To open the robot's lid, people reach into a hole in its top. Design what closes that hole from below and gives the fingers room.

Datum: the centre of the hole, on the lid's flat underside; x sideways, y rearward. The hole is 150 mm by 32 mm there, with 10 mm corners, and flares upward through the 3.5 mm ABS lid. Fingers must be able to hook under its rear edge. The lid itself takes the lifting force; your part sees at most 50 N from a hand that presses down into it.

Under the lid there is room to 26 mm down, within x ±120 and from y −45 to 65. Tank caps lie below that. Spilt water must not run through. Nothing may show from above but the inside of the recess. 1,000 a year.

The hole needs a watertight cup with a hidden edge, so this is a one-piece moulding. ABS matches the lid and bonds well to it.

The cup's mouth is 151 × 47 mm, wider than the hole. It sits 7 mm to the rear of the hole's centre. In front and at the ends it clears the edge by 0.5 mm, which hides the joint. At the rear it runs 14.5 mm under the lid, and there the fingers hook in.

It is 18.5 mm deep inside. With the lid's thickness that gives 22 mm for the fingers, and the 2.5 mm floor ends 21 mm down, inside the room allowed. The walls lean by 6°, so it leaves the mould easily, and the floor's edges are rounded for wiping.

A flange 9 mm wide runs round the mouth for the glue. It has more than 3,000 mm², so 50 N puts less than 0.02 MPa on the bond.

CAD program (CadQuery, mm):

```python
"""Grip cup. Bonded under the lid's recess, and wider than its mouth; z = 0 is the face of its flange.

The origin is the middle of the cup's mouth, 7 mm to the rear of the centre of the lid's hole.
"""

import math
import cadquery as cq

WALL = 3.5
LID_GRIP = (150, 32, 10)
LID_GRIP_DEPTH = 22
LID_GRIP_LIP, LID_GRIP_WALL = 14, 2.5  # fingers hook under the rear edge of the recess


def tan(angle):
    return math.tan(math.radians(angle))


def rounded(length, width, radius):
    """A rectangle with rounded corners."""
    return cq.Sketch().rect(length, width).vertices().fillet(radius)


def dish(size, radius, depth, lean, wall=0, blend=0, rise=4):
    """A recess under z = 0, by its size there and the blend round its floor; with a wall, the bulge behind it.

    rise: the height at which it starts.
    """
    wider = wall * math.hypot(1, tan(lean)) + rise * tan(lean)
    return (
        cq.Workplane("XY", origin=(0, 0, rise))
        .placeSketch(rounded(size[0] + 2 * wider, size[1] + 2 * wider, radius + wider))
        .extrude(-rise - depth - wall, taper=lean)
        .faces("<Z")
        .edges()
        .fillet(blend + wall)
    )


GRIP_CUP = (LID_GRIP[0] + 1, LID_GRIP[1] + 1 + LID_GRIP_LIP), LID_GRIP[2], LID_GRIP_DEPTH - WALL, 6  # size, radius, depth, lean

(length, width), radius, *_ = GRIP_CUP

# the inside corner where the bulge leaves the underside of the flange
corner = cq.selectors.BoxSelector(
    (-length / 2 - 5, -width / 2 - 5, -LID_GRIP_WALL - 0.1),
    (length / 2 + 5, width / 2 + 5, -LID_GRIP_WALL + 0.1),
    boundingbox=True,
)

cup = (
    cq.Workplane("XY")
    .placeSketch(rounded(length + 18, width + 18, radius + 9))
    .extrude(-LID_GRIP_WALL, taper=2)
    .union(dish(*GRIP_CUP, wall=LID_GRIP_WALL, blend=LID_GRIP_WALL / 2, rise=-1))
    .edges(corner)
    .fillet(LID_GRIP_WALL / 2)
    .cut(dish(*GRIP_CUP, blend=LID_GRIP_WALL / 2))
)

result = cup
```
